Design the plate that closes the air cylinder of a small gripper from below and stops its piston; 600 are needed a year, for 8 bar and coolant mist. Taking the body's 36 x 50 mm underside as Z 0, the cylinder's mouth is 25.57 mm wide, the piston's 14 mm hub must land at Z 2, and an air passage enters the cylinder from Z 2.9 up; a 26 x 1.5 mm O-ring seals the joint. Four M5 screws on 24.5 x 26 mm pass through with their heads seated at Z -2.5, and the outer face, at Z -5, also fits, once the screws are turned round with their heads at the body's top, a robot adapter with a tenon for a slot along X, 27.5 mm wide and 2 mm deep, whose 4 mm dowels pass freely at (-6, -20) and (6, 20) mm on their way to the body.

The plate seals, centres and stops, and it is also a mounting face. I mill it from 6061-T6 plate in two set-ups and anodise it clear.

A spigot of 25.52 mm centres it in the mouth with 0.05 mm of play. The spigot's top, at Z 2, is the piston's stop, and it stays below the air passage. Its side is also the inner wall of the O-ring groove, which saves a cut. The groove is 1.2 mm deep, so a 1.5 mm cord is squeezed by 20 %.

The adapter's slot leaves 1.8 mm under the groove, and the screw heads' counterbores leave 1.3 mm where they overlap it. Taken as a clamped disc 1.3 mm thick throughout, the plate sees 0.75 x 0.8 x 14.5² / 1.3² = 75 MPa at 8 bar, which 6061-T6 carries easily.

Counterbores of 10 mm take half the height of the screw heads. The other 2.5 mm stand out of the outer face, so an adapter goes on there only with the screws turned round. The dowel holes are 4.2 mm, so that the body alone locates the gripper.

The part in CadQuery (millimetres):

```python
"""End plate."""

import cadquery as cq

EDGE = 0.8  # chamfer on the plate's four upright corners
BREAK = 0.4  # chamfer round the plate's two faces and the spigot's top
BODY_W = 36
BODY_D = 50
SLOT_W, SLOT_DEPTH = 27.5, 2
SCREW_SPAN_X = 24.5
SCREW_SPAN_Y = 26
SCREW_HOLE = 5.5
SEAT_D, SEAT_DEPTH = 10, 2.5  # for a head or a nut, in the plate
DOWELS = [(-6, -20), (6, 20)]
DOWEL_PASS = 4.2
PLATE_T = 5
MOUTH_D = 25.6
SPIGOT_D, SPIGOT_H = MOUTH_D - 0.08, 2
FACE_GROOVE_D, FACE_GROOVE_DEPTH = 29, 1.2

plate = (
    cq.Workplane("XY")
    .rect(BODY_W, BODY_D)
    .extrude(-PLATE_T)
    .edges("|Z")
    .chamfer(EDGE)
    .faces("|Z")
    .edges()
    .chamfer(BREAK)
    .faces("<Z")
    .workplane(origin=(0, 0, 0))
    .rect(BODY_W, SLOT_W)
    .cutBlind(-SLOT_DEPTH)
    .faces("<Z")
    .workplane(origin=(0, 0, 0))
    .rarray(SCREW_SPAN_X, SCREW_SPAN_Y, 2, 2)
    .cboreHole(SCREW_HOLE, SEAT_D, SEAT_DEPTH)
)

# Seal groove, spigot and the dowels' holes
plate = (
    plate.faces(">Z")
    .workplane(origin=(0, 0, 0))
    .circle(FACE_GROOVE_D / 2)
    .circle(SPIGOT_D / 2)
    .cutBlind(-FACE_GROOVE_DEPTH)
    .faces(">Z")
    .workplane(origin=(0, 0, 0))
    .circle(SPIGOT_D / 2)
    .extrude(SPIGOT_H)
    .faces(">Z")
    .edges()
    .chamfer(BREAK)
    .faces(">Z")
    .workplane(origin=(0, 0, 0))
    .pushPoints(DOWELS)
    .hole(DOWEL_PASS)
)

result = plate
```
